Design the rib that carries an aileron's middle hinge and ties the wing's skins to its spar. Each aircraft has two, so 300 a year.

Coordinates are y aft and z up from the wing's chord line. The section is NACA 3412, from y -103.4 to 167.2, under 0.9 mm skins.

- Spar: 20 mm tube at (8, 8.05).
- Six spanwise foam strips, 3 mm thick, at y -85, -62, -35, -5, 22 and 47. Each is notched from below and keeps its top 6.8 mm over the rib.
- Rear web: 3 mm thick, front face 14.7 mm ahead of the hinge, with an opening 3.6 wide and 8.3 high.
- Hinge rod: 3 mm, at (85.2, 6.1), running 1.3° forward toward the wing tip. The aileron's notch is 8 mm wide and reaches 4.6 mm behind the rod.
- Lead of the compass in the wing tip: two 1.4 mm cores and their signal wires, which pass through the rib at (-19, 7.6).

Loads: 70 N of lift into the spar at 3 g, and 16 N at the hinge. The aileron must not rattle. -20 to 55 °C, damp.

Everything this rib touches lies in one plane, so it can be a flat plate: 2 mm phenolic laminate, cut on the laser. Its edge stands 1.0 mm inside the wing's surface, for the skin and 0.1 mm of glue.

The spar's hole is 20.3 mm, which leaves about 4.8 mm of plate above and below it. Six slots, 3.5 mm wide and 7 mm deep, open at the top, so the foam strips drop in and also set the rib's station. Three round windows of 19 to 20 mm between them save mass, and the middle one lets the compass's lead through.

Behind the spar the rib stops at the web, and an 8 mm high lug goes on through the web's opening to the hinge. At 16 N and 14.7 mm the lug bends with 235 N mm, or 11 MPa, which is little for this laminate. The hinge hole is reamed to 3.03 mm, since a laser-cut hole alone would leave more play on a 3 mm rod. Both edges of the hole have a 0.5 mm chamfer, because the hole is square to the plate and the rod leans 1.3°. Over the full 2 mm of plate that calls for 3.045 mm, and the rod would jam; the 1 mm of bore that is left needs only 3.023 mm.

The model, in CadQuery:

```python
"""Middle wing rib."""

import math
import cadquery as cq

ply, laminate = 3, 2
bond = 0.1  # glue line
span = 3000
tip_cap = 10
boom_x = 617
root, tip = 120, span / 2 - laminate - tip_cap
lead_root, lead_tip = -160, -82
trail_root, trail_tip = 189, 159
thick, camber = 0.12, 0.03
flap_from, flap_to = 742, 1483
flap_chord, flap_nose = 82, 10.2
lug = 4
skin = 0.9
plug_depth = 10
hinge_fit = 3.03
hinge_chamfer = 0.5  # on both edges of the hole, since the rod leans 1.3 degrees and would jam in 2 mm of bore
spar_y, spar_d = 8, 20
inner_rib_x = 370
boom_rib_w = 28
stiffener_t = 3
stiffener_lap = 7
outer_bay = boom_x + boom_rib_w / 2, tip - plug_depth
stiffeners = [  # x0, x1, y0, y1
    (outer_bay[0], 1140, -100, -84),
    *((*outer_bay, *ys) for ys in ((-68, -58), (-36, -34), (-5, -5), (22, 22))),
    (flap_from + 51, outer_bay[1], 50, 44),
]
inside = skin + bond  # depth of the ribs' edges under the outer skin


def edges_at(x):
    share = (x - root) / (tip - root)
    return lead_root + share * (lead_tip - lead_root), trail_root + share * (trail_tip - trail_root)


def foil_point(x, u, side, depth=0.0):
    """A NACA four-digit section, with a trailing edge two skins thick; u is the share of the chord, side 1 or -1 the face."""
    lead, trail = edges_at(x)
    chord = trail - lead

    def outside(u):
        half = 5 * thick * (0.2969 * math.sqrt(u) - 0.126 * u - 0.3516 * u ** 2 + 0.2843 * u ** 3 - 0.1036 * u ** 4) * chord + skin * u
        mean = camber * chord * (u * (0.8 - u) / 0.16 if u < 0.4 else (0.2 + 0.8 * u - u * u) / 0.36)
        return cq.Vector(x, lead + u * chord, mean + side * half)

    if u == 0:
        return cq.Vector(x, lead + depth, 0)
    along = (outside(u + 1e-6) - outside(u - 1e-6)).normalized()
    return outside(u) + cq.Vector(0, along.z, -along.y) * (depth * side)


def foil_z(x, y, side, depth=0.0):
    lead, trail = edges_at(x)
    return foil_point(x, (y - lead) / (trail - lead), side, depth).z


def mid_z(x, y):
    return (foil_z(x, y, 1) + foil_z(x, y, -1)) / 2


def foil_run(x, side, depth=0.0, upto=1.0):
    return [foil_point(x, upto * (k / 24) ** 2, side, depth) for k in range(25)]


def mid_point(x, y):
    return cq.Vector(x, y, mid_z(x, y))


def hinge_point(x):
    return mid_point(x, edges_at(x)[1] - flap_chord)


def flap_frame():
    """The frame of an aileron: x along its hinge from the horn's outer face, y toward the trailing edge."""
    start, end = hinge_point(flap_from), hinge_point(flap_to)
    aft = cq.Vector(start.x, edges_at(start.x)[1], 0) - start
    return cq.Plane(start, (end - start).normalized(), (end - start).cross(aft).normalized())


def spar_point(x):
    a, b = mid_point(inner_rib_x - 6, spar_y), mid_point(tip + 4, spar_y)
    return a + (b - a) * ((x - a.x) / (b.x - a.x))


def rib_window(x, y):
    """A round hole between two stiffeners, for lightness and for leads."""
    return y, mid_z(x, y), min(20, round(foil_z(x, y, 1) - foil_z(x, y, -1)) - 10)


def lap_z(x, y):
    """The floor of a rib's slot, on which a stiffener rests."""
    return max(foil_z(x, y, 1, inside) - stiffener_lap, mid_z(x, y))


flap = flap_frame()
flap_length = flap_to - flap_from - laminate
web_y = -flap_nose - 1.5 - ply  # the front face of the rear web, in the flap's frame
pin = flap.toWorldCoords((laminate + flap_length / 2, 0, 0))
x = pin.x
spar = spar_point(x)
windows = (-48, -20, 34)

# a flat rib's outline in y and z, taken at its outboard face
outline = foil_run(x + laminate / 2, 1, inside, 0.96)[::-1] + foil_run(x + laminate / 2, -1, inside, 0.96)[1:]
rib = (
    cq.Workplane("YZ")
    .spline([(p.y, p.z) for p in outline], parameters=list(range(len(outline))))
    .close()
    .extrude(laminate / 2, both=True)
)

# the rib ends at the rear web, and its lug reaches through it
hinge_plane = cq.Plane(origin=(0, pin.y, pin.z), xDir=(0, flap.yDir.y, flap.yDir.z), normal=(1, 0, 0))
behind_web = (
    cq.Workplane(hinge_plane)
    .center(web_y - bond, 0)
    .rect(200, 80, centered=(False, True))
    .extrude(laminate, both=True)
)
hinge_lug = (
    cq.Workplane(hinge_plane)
    .moveTo(web_y - 2, -lug)
    .lineTo(0, -lug)
    .threePointArc((lug, 0), (0, lug))
    .lineTo(web_y - 2, lug)
    .close()
    .extrude(laminate / 2, both=True)
)
rib = rib.cut(behind_web).union(hinge_lug)

holes = [(pin.y, pin.z, hinge_fit), (spar.y, spar.z, spar_d + 0.3), *(rib_window(x, y) for y in windows)]
for y, z, d in holes:
    rib = rib.cut(cq.Workplane("YZ").center(y, z).circle(d / 2).extrude(laminate, both=True))

stiffener_ys = [y0 + (y1 - y0) * (x - x0) / (x1 - x0) for x0, x1, y0, y1 in stiffeners]
slots = [(y, lap_z(x, y) + 10) for y in stiffener_ys]
rib = rib.cut(cq.Workplane("YZ").pushPoints(slots).rect(stiffener_t + 0.5, 20).extrude(laminate, both=True))

# the hinge's hole is the smallest
result = rib.edges(cq.selectors.RadiusNthSelector(0)).chamfer(hinge_chamfer)
```
